Through this socket a motor receives three phases at up to 325 V and 8.1 A, and its earth. Taking the motor's outer face as z 0 and the socket's centre as origin, four blades of 1.5 x 0.6 mm stand at x ±1.3 and ±3.9 with their tips at z 5; their solder legs turn off below z -2.2, where the motor's own resin takes over. The mating plug needs a mouth of 10.8 x 6.8 mm with one corner cut by 1.5 mm, a rim at z 6 and a floor at z 1.2, and its screws enter 3 mm nuts at (±10, ±5.7); 100,000 sockets a year must stand hot resin being moulded round their foot.

The blades must stand straight and at exact pitch before the motor's resin arrives, so the socket is moulded round all four of them. Glass-filled, flame-retardant PBT keeps its shape in the second moulding.

The shroud is 13 x 9 mm and 6 mm high, which leaves a wall of about 1.1 mm round the plug's mouth and 2.7 mm to the nuts beside it. It rises 1 mm above the blade tips and shields them. One corner of the mouth is filled across 1.5 mm, so the plug enters one way only and can't swap earth and phase.

Below the face a foot of 12 x 6 mm reaches z -2.2. With the 1.2 mm floor above it, it holds each blade over 3.4 mm and ends where the legs turn off. Shroud and mouth taper by 1° to leave the mould.

The model, in CadQuery:

```python
"""Power socket."""

import cadquery as cq

PAD_TOP = 34.6
POWER_SHROUD, POWER_SHROUD_H, POWER_FOOT, SHROUD_WALL, SHROUD_FLOOR = (13, 9), 6, (12, 6), 1, 1.2
CONTACT_PITCH, CONTACT_T, BLADE_W, LEG_W = 2.6, 0.6, 1.5, 0.8
LEG_HIGH = 32

POWER_FOOT_Y = LEG_HIGH + LEG_W / 2


def power_socket_outside():
    shroud = cq.Sketch().rect(*POWER_SHROUD).vertices().fillet(1.5).reset()
    foot = cq.Workplane("XY").rect(*POWER_FOOT).extrude(POWER_FOOT_Y - PAD_TOP).edges("|Z").fillet(1)
    return cq.Workplane("XY").placeSketch(shroud).extrude(POWER_SHROUD_H, taper=1).union(foot)


width, depth = (size / 2 - SHROUD_WALL - 0.1 for size in POWER_SHROUD)
keyed = [(-width, -depth), (width - 1.5, -depth), (width, 1.5 - depth), (width, depth), (-width, depth)]  # the cut corner keys the plug
cavity = cq.Sketch().polygon([*keyed, keyed[0]]).vertices().fillet(0.5).reset()

socket = (
    power_socket_outside()
    .copyWorkplane(cq.Workplane("XY", origin=(0, 0, POWER_SHROUD_H)))
    .placeSketch(cavity)
    .cutBlind(SHROUD_FLOOR - POWER_SHROUD_H, taper=1)
)

# slots for the four contacts
socket = (
    socket.copyWorkplane(cq.Workplane("XY", origin=(0, 0, SHROUD_FLOOR)))
    .rarray(CONTACT_PITCH, 1, 4, 1)
    .rect(CONTACT_T, BLADE_W)
    .cutBlind(POWER_FOOT_Y - PAD_TOP - SHROUD_FLOOR)
)

result = socket
```
